A floor-standing sheet-metal enclosure is split at a level seam, and we need the piece that guides its upper hood into place and holds it there, four to an enclosure and 240 a year. Taking the seam as zero, the lower wall ends there and the hood's wall stands on it in the same plane, both of 1.5 mm steel; the hood, about 75 kg, is lowered from above and rests on the lower wall's edge. An M6 screw comes from outside through a 6.6 mm hole in the hood, 25 mm above the seam, and nobody can reach inside to hold a nut. At one of the four places on one of the two enclosures, an opening in the lower wall runs up to the seam, and its edge is 5 mm to one side of the screw's axis; the wall goes on only beyond that edge.

The hood's weight goes into the wall edges, so this piece only has to locate, and pull two thin walls into line. A flat tab inside the seam does both. I cut it from 4 mm S235 by laser; no bend is needed.

It is 40 mm wide. It reaches 60 mm down, which gives length for welding it to the lower wall, and 50 mm up behind the hood. Beside the opening only 15 mm of its width lies on the wall; there it is welded down its outer edge and down the opening's edge.

The upper corners are cut back 8 mm over the last 10 mm. That only blunts them: the cuts lie in the plane of the wall and don't guide the hood. The tab's outer face is flush with the hood's inner face, so on a square top edge a hood that comes down 1 mm too far in would land. The top edge therefore has a bevel on the face toward the wall, 3 mm deep over the last 10 mm, ground after cutting; a hood up to 3 mm too far in slides into place. Along the wall, the fitter shifts the hood until the screw holes line up.

The screw needs a thread that stays put. A 9 mm hole at 25 mm takes an M6 blind rivet nut, set after coating so that the thread stays clean. Four millimetres is the thickest wall this nut grips, and it is much stiffer than the 1.5 mm sheets it draws together.

CAD program (CadQuery, mm):

```python
"""Hood tab."""

import cadquery as cq

RIVET_NUT = 9  # hole as set, for size 6
TAB_T = 4


def make_hood_tab():
    """Laps the seam from inside; the seam is z = 0."""
    tab = (
        cq.Workplane("XZ")
        .polyline([(-20, -60), (20, -60), (20, 40), (12, 50), (-12, 50), (-20, 40)])
        .close()
        .extrude(-TAB_T)
    )
    # bevel toward the wall, which leads the hood in
    bevel = cq.Workplane("YZ").polyline([(0, 40), (3, 50), (0, 50)]).close().extrude(20, both=True)
    nut_hole = cq.Workplane("XZ").center(0, 25).circle(RIVET_NUT / 2).extrude(-TAB_T)
    return tab.cut(bevel).cut(nut_hole)


result = make_hood_tab()
```
